Behind the front of a circuit breaker a sheet-steel shield is pushed forward by two compression springs. Something has to hold each spring's front end in its place on the back of the shield, and that is this part.

The spring is 20 mm outside, of 1.2 mm wire, so 17.6 mm inside. The shield is 1.5 mm steel, painted, but bare under the spring: the end coil must lie on that bare sheet, because it earths the shield. The spring is 89.5 mm long with the shield forward and 17.5 mm with it fully back, when it pushes with 32 N. The push goes straight into the sheet; the part sees only the spring's sideways wander. Nothing may show on the shield's front.

Two are used in each breaker, so 4,000 a year.

A ring inside the spring centres it and leaves the sheet under the end coil free, so the earth contact is kept. The ring is 17 mm outside, which gives 0.3 mm of clearance all round; paint takes 0.04 mm of that. It is 5 mm high, about four wires, so the end coil cannot easily climb off. With the spring pressed to 17.5 mm, 12.5 mm are still free beyond the ring.

The 7 mm bore is there for a plug weld. A weld round the outside would lift the end coil off the sheet, and a screw would show on the front.

S235 welds readily to the steel shield. The ring is laser-cut from 5 mm plate, two plain circles with no die or turning. It is tumbled, then painted together with the shield after welding. A masking washer, 22 mm outside, lies round each ring meanwhile, so the sheet under the end coil stays bare.

The part in CadQuery (millimetres):

```python
"""Spring seat."""

import cadquery as cq

SHIELD_SEAT = (17, 5)

outside = SHIELD_SEAT[0]
bore = 7
length = SHIELD_SEAT[1]

result = cq.Workplane("XY").circle(outside / 2).circle(bore / 2).extrude(length)
```
